The front forearm of a laboratory robot needs a cover on its +y side, to hide a drive and its wires and keep fingers out. Datum: elbow axis; z toward the hand, x toward the inside of the elbow.

- Rear forearm cover: ends at z = 101 and turns ±160° against this one. Its outline there is 34.5 half wide, x from −33.5 to 33.8; the new cover must continue it.
- Opposite half: meets at y = 0. Two fingers of its own, at z 127 and 172 on the inner-elbow side, reach inside this half's wall.
- Next cover: begins along a slant from x −30.5, z 111 to x 16, z 190.5, and flatter beyond both ends, to z 110 at the back and z 193 at the inside of the elbow, with the same outer surface.
- Frame inside: leg face at y = 22, x −17 to 13, with an M2.5 thread at x 0, z 110, and two M3 cap heads standing 3 mm proud at x ±9.5, z 109.5; side face at y = 15, with a Ø3.4 hole at x 9.5, z 171.
- Drive drum: reaches y = 23.5 at z = 137.
- Inside the foot: the rear forearm's round wall and stop tooth turn within radius 28.5, up to z 105.5. The hub's stop lug, fixed to the frame, reaches x −28.5 at y −6 to 6, z 103.3 to 105.8.
- Knocks and hand pressure only. It must come off for service; 1,000 yearly.

A curved, light cover at 1,000 a year justifies a mould. I use PC-ABS, which is tough against knocks, with a 2 mm wall. The half is pulled along y, so ribs and boss all point that way, with 0.6° of draft.

The foot stands at z = 102, which leaves a 1 mm seam to the turning cover at the parting; the draft on both covers' ends widens it to 1.8 mm at the side. The upper edge follows the slant.

One screw is enough, because ribs do the locating. A screw boss stands on the frame's leg. Next to it a rib stops 0.15 mm short of the same face, and its two short fingers straddle the leg with about as much play, which fixes x. Further up, a rib with a 3 mm tongue enters the frame's hole and keeps the long end from shifting. Two fingers on the inner-elbow side reach 2.5 mm past the parting, inside the other half, and its two lie inside this one, so the seam can't step there.

At the back the half narrows to a strip 8 mm high and 26 mm long, free at the seam. With nothing behind it, 10 N of hand pressure would bend it in by 10 × 26³ / (3 × 2,300 × 5.3) = 4.8 mm, so it would give way until it met the hub's lug, 3 mm further in. A rib therefore runs along the inside of this strip at z 104.5, from the side wall to 0.15 mm short of the seam and in to x −28.65, so that it rests on the lug after 0.15 mm. The opposite half, drawn by the same program, has the same rib.

Ribs are 0.8 mm thick at their free ends, because draft thickens them toward the wall. From 1.2 mm they would grow to 1.4 to 1.8 mm where they meet the 2 mm wall. That is 70 to 90% of it, against the usual 60%, and sink marks would show outside. From 0.8 mm they reach 1.0 to 1.4 mm, or 50 to 70%, and both halves have a fine texture outside, 0.01 mm deep, to hide what the fingers and the back rib still draw in. The outer faces lean 1.6° or more from the pull, which lets the texture out of the mould; the end faces stay smooth. The gate sits on the end face, in the seam, out of sight.

The model, in FreeCAD:

```python
"""Left front forearm shell, with a fine texture outside. Its belly is the side toward the inside of the elbow, +x."""

import math
import FreeCAD as App
import Part
from FreeCAD import Vector

CAP = 3
HUB_BLOCK = (27, 30)
HUB_LUG = (-28.5, 104.5)  # x that the hub's stop lug reaches, and z of the rib that rests on it
LEG_T = 7
J6_AT = (16, 1.5, 137)
FRAME_HALF = 15
FRAME_BACK = -17
WALL = 2
DRAFT = 0.6
CROWN = 1.5
RIB = 0.8  # at the free end; draft makes it up to 1.4 at the wall
ROLL_SEAM_FORE = 101.5
FORE_SEAM_GAP = 1
FRONT_ROWS = [(78, 32.8, 26.7, 24, 35.7, -24, 26.7, -32.2), (102, 33.8, 26, 25, 34.5, -25, 26, -33.5), (125, 34.2, 24.7, 25.5, 33, -25.5, 24.7, -34.1), (150, 33, 22.8, 25, 31.1, -25, 22.8, -33),
              (190, 29.8, 19.8, 22.8, 27.8, -22.8, 19.8, -29.8), (238, 26.2, 16.5, 20, 24, -20, 16.5, -26.2), (264, 24.2, 14.7, 18.5, 22, -18.5, 14.7, -24.2)]
COVER_EDGE = [(45, 196), (16, 190.5, 24), (-30.5, 111, 6), (-45, 106.5)]
SHELL_SCREWS_AT = (0, 110)  # x, z
TONGUES_AT, TONGUE, RIB_PLAY = (9.5, 171), 3, 0.15  # x, z where a rib's tongue enters the forearm frame
FINGERS_AT = (120, 165)  # z on the belly
FINGER_REACH = 2.5
Y = Vector(0, 1, 0)
Z = Vector(0, 0, 1)


def polygon(points):
    return Part.Face(Part.makePolygon(points + points[:1]))


def shifted(corners, by, closed=True):
    """The corners of a polygon whose sides have all moved to their left."""
    ways = [(b - a).normalize() for a, b in zip(corners, corners[1:] + corners[:1])][:None if closed else -1]
    pairs = zip(ways[-1:] + ways, ways) if closed else zip(ways[:1] + ways, ways + ways[-1:])
    return [p + Z.cross(u + v) * (by / (1 + u.dot(v))) for p, (u, v) in zip(corners, pairs)]


def outline(points, inset, y):
    """A wire at y through corners (x, z) or (x, z, radius), drawn in by inset."""
    corners, bends = shifted([Vector(p[0], p[1], 0) for p in points], inset), []
    for before, p, after, given in zip(corners[-1:] + corners, corners, corners[1:] + corners[:1], points):
        if len(given) < 3:
            bends.append([p])
            continue
        u, v = (p - before).normalize(), (after - p).normalize()
        turn = math.atan2(u.cross(v).z, u.dot(v))
        r = given[2] - math.copysign(1, turn) * inset
        run = r * math.tan(abs(turn) / 2)
        bends.append([p - u * run, p + (v - u).normalize() * (r * (1 / math.cos(turn / 2) - 1)), p + v * run])
    bends = [[Vector(p.x, y, p.y) for p in bend] for bend in bends]
    edges = []
    for bend, following in zip(bends, bends[1:] + bends[:1]):
        if len(bend) > 1:
            edges.append(Part.Arc(*bend).toShape())
        edges.append(Part.LineSegment(bend[-1], following[0]).toShape())
    return Part.Wire(edges)


FRAME_FRONT = J6_AT[0] - CAP
LEG_Y = HUB_BLOCK[1] / 2 + LEG_T


def row_at(rows, z):
    """The row at z, on curves that pass through all rows and never overshoot."""
    k = max(i for i in range(len(rows) - 1) if i == 0 or rows[i][0] <= z)
    rates = [[(v - u) / (b[0] - a[0]) for u, v in zip(a, b)] for a, b in zip(rows, rows[1:])]
    slopes = [rates[0], *([2 * p * q / (p + q) if p * q > 0 else 0 for p, q in zip(a, b)] for a, b in zip(rates, rates[1:])), rates[-1]]
    h = rows[k + 1][0] - rows[k][0]
    t = (z - rows[k][0]) / h
    return [(1 + 2 * t) * (1 - t) ** 2 * a + t * (1 - t) ** 2 * h * p + t * t * (3 - 2 * t) * b + t * t * (t - 1) * h * q for a, b, p, q in zip(rows[k], rows[k + 1], slopes[k], slopes[k + 1])]


def half_width(rows, z):
    return row_at(rows, z)[4]


def section(row, wall=0, below=0):
    """Half a limb's outline: crowned belly, corner, side, corner, crowned back. It reaches below past the parting."""
    z, belly, belly_half, belly_edge, half, back_edge, back_half, back = row
    points = [(belly, 0), (belly - CROWN, belly_half), (belly_edge, half), (back_edge, half), (back + CROWN, back_half), (back, 0)]
    corners = shifted([Vector(x, y, z) for x, y in points], wall, closed=False)
    ends = [Vector(corners[0].x, -below, z), Vector(corners[-1].x, -below, z)]
    runs = []
    for before, p, after in zip(corners, corners[1:], corners[2:]):
        back_by, on_by = (min(4, 0.42 * (q - p).Length) for q in (before, after))
        runs.append([p + (before - p).normalize() * back_by, p, p + (after - p).normalize() * on_by])

    def crown(end, corner):
        return Vector(end.x + 0.25 * (corner.x - end.x), corner.y / 2, z)

    curves = [[ends[0], crown(ends[0], runs[0][0]), runs[0][0]]]
    for run, following in zip(runs, runs[1:]):
        curves += [run, [run[-1], following[0]]]
    curves += [runs[-1], [runs[-1][-1], crown(ends[1], runs[-1][-1]), ends[1]], ends[::-1]]
    edges = []
    for c in curves:
        if len(c) > 2:
            bezier = Part.BezierCurve()
            bezier.setPoles(c)
            edges.append(bezier.toShape())
        else:
            edges.append(Part.LineSegment(*c).toShape())
    return Part.Wire(edges)


def limb(rows, wall=0):
    """The half limb through rows; with wall, the room inside it, which runs 1 past the parting and 1 further at each end."""
    below = 1 if wall else 0
    count = round((rows[-1][0] - rows[0][0]) / 12)
    even = [row_at(rows, rows[0][0] - below + (rows[-1][0] - rows[0][0] + 2 * below) * k / count) for k in range(count + 1)]
    return Part.makeLoft([section(row, wall, below) for row in even], True, False, False, 8)


def tapered(points, inset=0, y0=-3, y1=52, draft=DRAFT):
    """A side outline drawn along y with draft."""
    return Part.makeLoft([outline(points, inset + y * math.tan(math.radians(draft)), y) for y in (y0, y1)], True, True)


def shaped_rib(z, side):
    """A rib through the corners (x, y), thinnest at its free end."""
    end, lean = min(y for _, y in side), math.tan(math.radians(DRAFT))
    plate = polygon([Vector(x, y, z - 2) for x, y in side]).extrude(Vector(0, 0, 4))
    thin, thick = RIB / 2 - lean, RIB / 2 + (50 - end) * lean
    wedge = polygon([Vector(-50, end - 1, z - thin), Vector(-50, 50, z - thick), Vector(-50, 50, z + thick), Vector(-50, end - 1, z + thin)]).extrude(Vector(100, 0, 0))
    return plate.common(wedge)


def saddle(z, x0, x1, end, reach, finger=4):
    """A rib that stops RIB_PLAY short of the frame's face y = end, with a finger down each of its sides x0 and x1."""
    def half(x, way):
        return [(x + way * RIB_PLAY, end + RIB_PLAY), (x + way * (RIB_PLAY + 0.2), end - reach), (x + way * finger, end - reach), (x + way * (finger + 2), 48)]

    return shaped_rib(z, half(x0, -1)[::-1] + half(x1, 1))


def tongue(x, z):
    """A rib that stops RIB_PLAY short of the forearm frame's side, with a tongue in a hole there."""
    half = [(TONGUE / 2 - 0.2, FRAME_HALF - 3), (TONGUE / 2, FRAME_HALF + RIB_PLAY), (3.5, FRAME_HALF + RIB_PLAY), (4, 48)]
    return shaped_rib(z, [(x - dx, y) for dx, y in half[::-1]] + [(x + dx, y) for dx, y in half])


def back_rib(x, z):
    """A rib along the inside of the back, from the side wall to the seam, that stops RIB_PLAY short of the hub's lug at x."""
    return shaped_rib(z, [(-40, 48), (-40, RIB_PLAY), (x - RIB_PLAY, RIB_PLAY), (x - RIB_PLAY + 0.5, 48)])


def fingers(rows, wall):
    """Ribs on the belly's inside, and their tips, which reach past the parting and lie inside the other half's wall, so that the two halves lock across the seam."""
    rib = [(-1, -FINGER_REACH), (1.8, -FINGER_REACH), (4.8, 48), (-1, 48)]
    tip = [(0.7, -FINGER_REACH), (1.8, -FINGER_REACH), (4.8, 48), (RIB_PLAY, 48), (RIB_PLAY, 0), (RIB_PLAY + 0.1, 1 - FINGER_REACH)]
    seam = Part.makeBox(100, 10, 110, Vector(-50, -9.5, 90))
    ribs, tips = [], []
    for z in FINGERS_AT:
        x = min(row_at(rows, z + by)[1] for by in (-RIB / 2, RIB / 2)) - wall
        ribs.append(shaped_rib(z, [(x - s, y) for s, y in rib]))
        tips.append(shaped_rib(z, [(x - s, y) for s, y in tip]).common(seam))
    return ribs, tips


def screw_boss(x, z, end, d=6):
    return Part.makeCone(d / 2, d / 2 + (48 - end) * math.tan(math.radians(DRAFT)), 48 - end, Vector(x, end, z), Y)


def screw_pin(x, y, z, end):
    """The pin of the cavity that leaves the hole for a countersunk screw whose head's top is at y."""
    profile = [(0, 0), (1.45, 0), (1.7, y - end - 1.1), (2.8, y - end), (2.9, y - end + 2), (0, y - end + 2)]
    return polygon([Vector(x + r, end + h, z) for r, h in profile]).revolve(Vector(x, end, z), Y, 360)


foot = ROLL_SEAM_FORE + FORE_SEAM_GAP / 2
screw_x, screw_z = SHELL_SCREWS_AT
screw_y = round(half_width(FRONT_ROWS, screw_z) - 0.3, 1)
ribs, tips = fingers(FRONT_ROWS, WALL)

outside = limb(FRONT_ROWS).common(tapered([(-45, foot), (45, foot), *COVER_EDGE], 0.05))
outside = outside.fuse(tips)

inside = [saddle(113.4, FRAME_BACK, FRAME_FRONT, LEG_Y, 2), tongue(*TONGUES_AT), back_rib(*HUB_LUG)]
room = limb(FRONT_ROWS, WALL).cut([screw_boss(screw_x, screw_z, LEG_Y)] + inside + ribs)

result = outside.cut(room).cut(screw_pin(screw_x, screw_y, screw_z, LEG_Y)).removeSplitter()
Part.show(result)
```
